- Holds the idler of a toothed-belt axis, and slides to tension the belt.
- Datum: idler axis, upright, where it meets the pocket floor the part slides on; x points toward the motor.
- Idler: 23 across its flanges, 19.9 over its bearing rings, bore 5, mid-height at z 14.5.
- Pocket in the channel: 20.2 wide, 3 deep, x −35 to +19, end corners of radius 4.5.
- Channel floor, 3 thick under the pocket: slot 4.5 wide, 15 long, centred at x −19, for locking from below.
- End wall at x −36.5, with a 4.5 hole at z 14.5 for an adjusting screw.
- Room: a buffer hangs down to z 32, and the top bar of the moving belt clamp passes over the part at the same height; below that bar the clamp can come to x 12.
- Belt pull: 84 N at rest, up to 170 N when the drive pulls round the idler.
- 400 a year.

The belt pulls toward the motor, so the part is a fork open on that side with a solid tail behind for the adjuster. It is milled from 6061 plate, 35 × 20 × 29 mm.

The mouth is 20 mm high, which leaves the bearing rings 0.1 mm in all, and reaches 14 mm behind the axis, 2.5 mm clear of the flanges. Two arms 4.5 mm thick remain. At 170 N each carries 85 N, at its eye over 67.5 mm²: 1.3 N/mm². The idler's bearings load the pin some 5.25 mm inside the middle of each arm; if the arm took all of that bending, 446 N mm, it would add 9 N/mm². 6061-T6 yields at about 240. Both eyes are reamed in line for a pressed 5 mm pin, so the idler runs square.

The nose ends 7 mm ahead of the axis, behind the idler's own flange, so the belt clamp can't strike it; the clamp's top bar and the buffer clear the fork's top by 3 mm. An M4 thread runs lengthwise through the tail for the adjuster. A second one from below locks the fork; its drill stops 2.6 mm under the first.

The part in build123d (millimetres):

```python
"""Idler fork."""

from build123d import *

PITCH = {3: 0.5, 4: 0.7, 5: 0.8, 6: 1.0}
LEAD_IN = 0.4
PRESS = 0.02
PULLEY_V, PULLEY_HUB, PULLEY_W = 2, 6, 19
BELT_V = PULLEY_V + PULLEY_HUB + PULLEY_W / 2
FORK_W, FORK_V, FORK_H, FORK_NOSE, FORK_THROAT, FORK_TAIL, FORK_LOCK = 20, 3, 29, 7, 14, 28, 21
UP = (0, 0, 1)
DOWN = (0, 0, -1)
RIGHT = (1, 0, 0)
LEFT = (-1, 0, 0)
BACK = (0, 1, 0)
ADD, CUT = Mode.ADD, Mode.SUBTRACT
HANG = (Align.CENTER, Align.CENTER, Align.MAX)


def facing(side, points):
    """Places on a face that looks toward side."""
    return [Location(Plane(p, z_dir=side)) for p in points]


def block(x0, x1, y0, y1, z0, z1, mode=ADD):
    with Locations(((x0 + x1) / 2, (y0 + y1) / 2, (z0 + z1) / 2)):
        Box(abs(x1 - x0), abs(y1 - y0), abs(z1 - z0), mode=mode)


def holes(side, points, d, depth, sink=0):
    with Locations(*facing(side, points)):
        Cylinder(d / 2, depth, align=HANG, mode=CUT)
        if sink:
            Cone(d / 2, sink / 2, (sink - d) / 2, align=HANG, mode=CUT)


def seat(side, points, d, depth):
    """A bore with a lead-in."""
    holes(side, points, d, depth, d + 2 * LEAD_IN)


def tapped(side, points, m, depth, pitch=None):
    """A blind thread over its tap drill."""
    pitch = pitch or PITCH[m]
    holes(side, points, m, depth)
    holes(side, points, round((m - pitch) * 20) / 20, depth + 2 * pitch)


def rounded(w, d, r, at=((0, 0),)):
    with BuildSketch() as sketch:
        with Locations(*at):
            RectangleRounded(w, d, r)
    return sketch.sketch


def pad(sketch, start, end, along="z", mode=ADD):
    """Extrudes a sketch between two levels: an x-y sketch along z, an x-z sketch along y, a y-z sketch along x."""
    plane, way = {"z": (Plane.XY.offset(start), UP), "y": (Plane.XZ.offset(-start), BACK), "x": (Plane.YZ.offset(start), RIGHT)}[along]
    extrude(plane * sketch, amount=end - start, dir=way, mode=mode)


mid, gap = BELT_V - FORK_V, PULLEY_W + 1
with BuildPart() as fork:
    block(-FORK_TAIL, FORK_NOSE, -FORK_W / 2, FORK_W / 2, 0, FORK_H)
    pad(rounded(2 * FORK_THROAT, gap, 3.2, [(0, mid)]), -FORK_W / 2, FORK_W / 2, "y", CUT)
    seat(UP, [(0, 0, FORK_H)], 5 - PRESS, FORK_H)
    holes(LEFT, [(-FORK_TAIL, 0, mid)], 4, FORK_TAIL - FORK_THROAT)  # tension screw
    tapped(DOWN, [(-FORK_LOCK, 0, 0)], 4, 8.5)

result = fork.part
```
